- Job: top skin of a tracked robot's sealed, welded hull.
- Datum: x from the hull's middle, y to the rear, z up from the ground. Top face at z 345.
- Side walls: inner faces at x ±212. The belly's ends meet it at z 275, at y −476 and 436.
- Must pass through: a battery tray 346 × 179 (middle y −220), an electronics plate 380 × 180 (middle y 6), and two motors 80 square and 210 long with their shafts, behind.
- Four lid posts, 12 across, stand at (±85, −94) and (±122, 117).
- Lifting handles of 12 mm rod: legs at x ±203, y −410.5, −255.5, 199.5 and 354.5; 280 N each.
- Four lamps, at x ±158, 4 above the middle of each slope: opening 38 × 32, screws on 48 × 42.
- Lids above bring down 100 kg at 3 g.
- Rims of 2 mm sheet, 19.3 high, are welded on top round the three openings. They press on the lids' gaskets and stiffen the strips between the openings, which could not carry the lids' load bare.
- Outdoors, IP54. 100 a year.

The skin has to close the tub with as little weld as possible, so top, nose and tail are one laser-cut sheet of 2 mm S235 with two bends. The flat top runs from y −450 to 410; both ends then slope down to the belly, and the slopes carry the lamps. The sheet stops 0.45 mm short of the line where it meets the belly, for the weld.

Three openings follow what passes through them: 364 × 292 for the tray, 400 × 194 for the electronics plate, 364 × 215 for the motors. The middle one is widest because the plate needs 380, which leaves strips of only 12 mm beside it. Cross strips of 37 and 35 mm remain between the openings; they tie the sides together and give the lid posts a footing.

The handles' holes are 12.2 mm, so that the rod passes through and can be welded underneath, where a pull loads the sheet and not just a bead on top. Lamp openings and their 4 mm screw holes are cut in the same blank.

The part in build123d (millimetres):

```python
"""Deck."""

from build123d import *

SIDES = (1, -1)
SKIN_T = 2
WALL_T = 3
HULL_X = 215
DECK_Z = 345
CREASE_Z = 275
NOSE_Y, TAIL_Y, RAKE = -450, 410, 26
INSIDE_X = HULL_X - WALL_T
BACK_Y = TAIL_Y + RAKE
DECK_LINE = [(BACK_Y, CREASE_Z), (TAIL_Y, DECK_Z), (NOSE_Y, DECK_Z), (NOSE_Y - RAKE, CREASE_Z)]
LAMP_X = 158
LAMP_UP = 4
LAMP = (38, 32)
BEZEL_SCREW = (48, 42)
HANDLE_X = 203
HANDLE_Y = (-333, 277)
HANDLE_SPAN = 155
HANDLE_D = 12
HATCHES = {"Front": (-415, -123, 182), "Middle": (-86, 108, 200), "Rear": (143, 358, 182)}


def near(builder, *points):
    return [builder.vertices().sort_by_distance(Vector(*p))[0] for p in points]


def outline(corners):
    """A closed outline through corners (x, y) or (x, y, radius)."""
    turn = sum(a[0] * b[1] - a[1] * b[0] for a, b in zip(corners, corners[1:] + corners[:1]))
    with BuildSketch() as s:
        Polygon(*[c[:2] for c in corners[::1 if turn > 0 else -1]], align=None)
        for radius in sorted({c[2] for c in corners if len(c) > 2}):
            fillet(near(s, *[c[:2] for c in corners if c[2:] == (radius,)]), radius)
    return s.sketch


def bent(line, t, trim=0):
    """The section of sheet t thick that lies to the left of the line; inner radius t. trim shortens both ends, for a weld."""
    p = [Vector(*q) for q in line]
    ways = [(b - a).normalized() for a, b in zip(p, p[1:])]
    p[0], p[-1] = p[0] + ways[0] * trim, p[-1] - ways[-1] * trim
    left = [Vector(-w.Y, w.X) for w in ways]
    one, other = [(p[0].X, p[0].Y)], [tuple(p[0] + left[0] * t)[:2]]
    for q, m, n in zip(p[1:], left, left[1:]):
        outer = m.cross(n).Z > 0
        one.append((q.X, q.Y, 2 * t if outer else t))
        other.append((*tuple(q + (m + n) * (t / (1 + m.dot(n))))[:2], t if outer else 2 * t))
    return outline([*one, (p[-1].X, p[-1].Y), tuple(p[-1] + left[-1] * t)[:2], *other[::-1]])


def corners_of(w, h):
    return [(i * w / 2, j * h / 2) for i in SIDES for j in SIDES]


def facet(end, x):
    """The middle of a lamp opening on the nose (end -1) or tail (end 1); z looks out."""
    y = (TAIL_Y if end > 0 else NOSE_Y) + end * RAKE / 2
    return Plane((x, y, (DECK_Z + CREASE_Z) / 2), x_dir=(1, 0, 0), z_dir=(0, end * (DECK_Z - CREASE_Z), RAKE)).location * Pos(0, -end * LAMP_UP)


LAMPS = [facet(end, s * LAMP_X) for end in (-1, 1) for s in SIDES]
HANDLE_FEET = [(s * HANDLE_X, y + k * HANDLE_SPAN / 2) for s in SIDES for y in HANDLE_Y for k in SIDES]

with BuildPart() as deck:
    extrude(Plane.YZ * bent(DECK_LINE, SKIN_T, 0.45), amount=INSIDE_X, both=True)
    with BuildSketch(Plane.XY.offset(DECK_Z)):
        for front, rear, half in HATCHES.values():
            with Locations((0, (front + rear) / 2)):
                RectangleRounded(2 * half, rear - front, 6)
        with Locations(*HANDLE_FEET):
            Circle(HANDLE_D / 2 + 0.1)
    extrude(amount=-SKIN_T, mode=Mode.SUBTRACT)
    with BuildSketch(*[Plane(at) for at in LAMPS]):
        RectangleRounded(*LAMP, 1.5)
        with Locations(*corners_of(*BEZEL_SCREW)):
            Circle(2)
    extrude(amount=-SKIN_T, mode=Mode.SUBTRACT)

result = deck.part
```
